The crossbar spreads the load between a glazing robot's turning head and two upright arms with suction cups. Its middle is welded to a 76 mm round spindle head on the rear face, and two thin vacuum hoses enter there through an 18.5 mm bore.

The arms hang on clamping sleeves, 52 mm square inside and 100 mm long. They normally sit 360 mm either side of the middle and must slide out to 430 mm, but a loosened one must never slide off. The pane's 350 kg is shared by the arms and hangs 204 mm ahead of the bar's axis. On top are two vacuum manifolds, 62 mm either side of the middle, each with a 16 mm inlet between two M4 screws 48 mm apart along the bar. Wet work, with sleeves sliding often; 80 a year.

Each arm brings 1.72 kN, out to 430 mm, so the bar bends with up to 0.74 kNm at its middle, and the pane's overhang twists each half with 0.35 kNm. A closed tube suits both. Square S355 tube of 50 x 4 mm sees about 78 MPa in bending and 21 MPa in torsion, and it slides in the sleeves with 2 mm to spare. A channel of that size would be far softer in twist.

The tube is sawn to 1,120 mm and drilled. A bolt goes through both walls 24 mm from each end, and its head stops a loose sleeve. The arm can then go out to about 480 mm, where the bending rises to 0.82 kNm and about 87 MPa, a quarter of what the steel yields at.

The hollow bar also carries the hoses. They enter through the 18.5 mm hole in the rear wall and come out at the two 16 mm holes on top, protected on the way. The bar is zinc-plated, because paint would scrape off under the sleeves. It is plated only after it has been welded to the spindle head, as zinc spoils the weld and its fumes are harmful.

The model, in CadQuery:

```python
"""Crossbar."""

import cadquery as cq

SPINDLE_BORE = 18.5
BAR_TUBE, CROSSBAR_L = (50, 4, 8), 1120  # tubes: side, wall, corner radius
STOP_SCREW_IN, CROSSBAR_STOP = 24, 8  # threaded in both walls; the bolt's head stops a loosened sleeve
MANIFOLD_Y, MANIFOLD_PITCH, MANIFOLD_WAY = 62, 48, 16

side, wall, r = BAR_TUBE
inner = side - 2 * wall

bore = cq.Workplane("XY").box(inner, CROSSBAR_L, inner).edges("|Y").fillet(r - wall)
bar = cq.Workplane("XY").box(side, CROSSBAR_L, side).edges("|Y").fillet(r).cut(bore)

bar = (
    bar.copyWorkplane(cq.Workplane("YZ", origin=(side / 2, 0, 0)))
    .hole(SPINDLE_BORE, wall)
)

ways = [(0, y + way * MANIFOLD_PITCH / 2) for y in (-MANIFOLD_Y, MANIFOLD_Y) for way in (-1, 1)]
stops = [(0, way * (CROSSBAR_L / 2 - STOP_SCREW_IN)) for way in (-1, 1)]
bar = (
    bar.copyWorkplane(cq.Workplane("XY", origin=(0, 0, side / 2)))
    .pushPoints([(0, -MANIFOLD_Y), (0, MANIFOLD_Y)])
    .hole(MANIFOLD_WAY, wall)
    .pushPoints(ways)
    .hole(4, wall)
    .pushPoints(stops)
    .hole(CROSSBAR_STOP)
)

result = bar
```
